A glass sample vial needs a screw closure that clamps a rubber disc on its rim and lets a syringe needle through. Datum: the rim plane, on the neck's axis.

- Neck: 25.5 mm plain, GL 28 round thread, 28 mm over the crests, 3 mm pitch, right-hand, single start, from 2 to 10.3 mm below the rim.
- Shoulder: slopes out at 45 degrees from 15.2 mm below the rim. The closure must not touch it.
- Rim: flat from 21.5 to 24.5 mm diameter.
- Disc: silicone, 26.6 x 2 mm, squeezed to 1.55 mm. It stays in the closure when that is taken off, and is replaced by hand.
- Needles of 0.5 to 0.8 mm enter on the axis.
- Loads: 1.5 N m by hand, which clamps the disc with up to 230 N, and 58 N of gas lift at 80 °C.
- Autoclaved at 121 °C, off the vial.
- 30,000 are needed each year.

Keeping a loose disc in place shapes the inside. It sits in a 26.5 mm seat, 0.1 mm under its own size, above thread crests of 26.3 mm that catch a disc lying free, unless both are at opposite limits. The moulding core must pull its wider head through those crests, up to 0.3 mm a side, so I use polypropylene, which gives and also bears the autoclave. The thread is drawn as a plain 28 mm bore.

A 15 degree ramp leads the disc in. A groove round the ceiling keeps the corner radius off its edge, and the ceiling is flat out to 24.5 mm to back the whole rim.

The top is 2.8 mm thick, with a 2 mm hole countersunk to 3 mm to guide the needle. At 17 mm high, the cap ends 12.6 mm below the rim, more than 3 mm clear of the shoulder. Seventy-two shallow ribs give grip, and they and the skirt taper by half a degree for release.

The part in build123d (millimetres):

```python
"""Cap, top up. The origin is on the axis at its open end, 12.65 mm below the rim plane when closed."""

from math import radians, tan
from build123d import *

HEIGHT = 108  # of the vial's rim above its foot
THREAD_D = 28
PITCH = 3
TURNS = 2
THREAD_WIDTH = 2.3
THREAD_START = 2  # below the rim
SEPTUM_T = 2
SQUEEZE = 0.45  # between the rim and the cap's top
CAP_H = 17
SKIRT_D = 32.5
EDGE_R = 1.2
BAND_D = 33.2
BAND_H = 2.5
BAND_R = 0.2
DRAFT = 0.5
RIBS = 72
RIB_D = 1.3
RIB_H = 0.15
HOLE_D = 2  # for the sampling needle
LEAD_IN = 0.5  # at the needle hole and the mouth
CAP_TOP = 2.8
MOUTH_D = 28.8
SEAT_D = 26.5  # grips the septum's edge lightly; the thread's narrower crests keep it in the cap
RELIEF = 1  # width of a groove round the ceiling, which keeps the rounded corner off the septum
RELIEF_R = 0.4
RAMP_ANGLE = 15  # leads the septum into its seat
RAMP_H = 0.8
CEILING = CAP_H - CAP_TOP
SEAT_Z = CEILING - SEPTUM_T
RAMP_Z = SEAT_Z - RAMP_H
RAMP_D = SEAT_D + 2 * RAMP_H * tan(radians(RAMP_ANGLE))
RUN_OUT_Z = RAMP_Z - (THREAD_D - RAMP_D) / 2
SEPTUM_Z = HEIGHT - SQUEEZE
CAP_Z = SEPTUM_Z + SEPTUM_T - CEILING
THREAD_TOP = HEIGHT - THREAD_START
THREAD_FOOT = THREAD_TOP - TURNS * PITCH - THREAD_WIDTH
MOUTH_H = THREAD_FOOT - CAP_Z
LEAN = tan(radians(DRAFT))
CAP_OUTSIDE = [(0, 0), (BAND_D / 2, 0), (BAND_D / 2 - BAND_H * LEAN, BAND_H, BAND_R), (SKIRT_D / 2, BAND_H),
               (SKIRT_D / 2 - (CAP_H - BAND_H) * LEAN, CAP_H, EDGE_R), (0, CAP_H)]
CAP_INSIDE = [(0, 0), (MOUTH_D / 2 + LEAD_IN, 0), (MOUTH_D / 2, LEAD_IN),
              (MOUTH_D / 2 - MOUTH_H * LEAN, MOUTH_H - LEAD_IN), (THREAD_D / 2, MOUTH_H), (THREAD_D / 2, RUN_OUT_Z),
              (RAMP_D / 2, RAMP_Z), (SEAT_D / 2, SEAT_Z), (SEAT_D / 2, CEILING + RELIEF, RELIEF_R),
              (SEAT_D / 2 - RELIEF, CEILING), (0, CEILING)]


def revolved(half_section):
    with BuildPart() as solid:
        with BuildSketch(Plane.XZ) as sketch:
            Polygon(*[corner[:2] for corner in half_section], align=None)
            for r, z, radius in [corner for corner in half_section if len(corner) == 3]:
                fillet(sketch.vertices().sort_by_distance((r, z, 0))[0], radius)
        revolve(axis=Axis.Z)
    return solid.part


rib_length = CAP_H - EDGE_R - BAND_H
with BuildPart() as cap:
    add(revolved(CAP_OUTSIDE))
    with Locations((0, 0, BAND_H + rib_length / 2)), PolarLocations(SKIRT_D / 2 + RIB_H - RIB_D / 2, RIBS):
        Cone(RIB_D / 2, RIB_D / 2 - rib_length * LEAN, rib_length)
    add(revolved(CAP_INSIDE), mode=Mode.SUBTRACT)
    with Locations((0, 0, CAP_H)):
        CounterSinkHole(HOLE_D / 2, HOLE_D / 2 + LEAD_IN, counter_sink_angle=90)

result = cap.part
```
